Eight M2 x 6 cap screws, with heads of 3.8 mm, hold the thin cap over the hub of a robot's wheel, and something has to spread their heads on it. From the hub's centre the screws lie on a circle of 22 mm; the cap is 2 mm thick with 2.4 mm holes, its outline comes as near as 20 mm to the centre, and the hub's threads behind it are 3.7 mm deep. Wheels get dust and splashes, and 80 of these pieces are used a year.

Eight loose M2 washers are easily lost on a building site, so one ring does their work. It is laser-cut from 1 mm aluminium 5052, which can be anodised against the wet.

The heads cover the band from 9.1 to 12.9 mm from the centre. The ring runs from 8.5 to 13.5 mm, 17 mm inside and 27 mm outside, and so supports each head all round with 0.6 mm to spare. Its eight holes are 2.4 mm, like the cap's.

The thickness follows from the screws: 6 mm less the ring's 1 and the cap's 2 leaves 3 mm in a thread of 3.7, so they grip without touching bottom.

CAD program (FreeCAD, mm):

```python
"""Hub cap ring."""

import math
import FreeCAD as App
import Part
from FreeCAD import Vector

CAP_PCD = 22
CAP_SCREWS = 8
SCREW_RING = (27, 17, 1)
CLEARANCE = {2: 2.4, 2.5: 2.9, 3: 3.4, 4: 4.5, 5: 5.5, 6: 6.6}


def circle_of(pcd, count, start=0):
    """Spots on a bolt circle."""
    return [(pcd / 2 * math.cos(a), pcd / 2 * math.sin(a)) for a in (math.radians(start + 360 * k / count) for k in range(count))]


def rods(d, low, high, spots):
    return [Part.makeCylinder(d / 2, high - low, Vector(x, y, low)) for x, y in spots]


def tube(outside, inside, low, high):
    outer = Part.makeCylinder(outside / 2, high - low, Vector(0, 0, low))
    return outer.cut(Part.makeCylinder(inside / 2, high - low, Vector(0, 0, low)))


HUB_CAP_SCREWS = circle_of(CAP_PCD, CAP_SCREWS)

ring = tube(*SCREW_RING[:2], 0, SCREW_RING[2])
ring = ring.cut(rods(CLEARANCE[2], 0, SCREW_RING[2], HUB_CAP_SCREWS))

result = ring
Part.show(result)
```
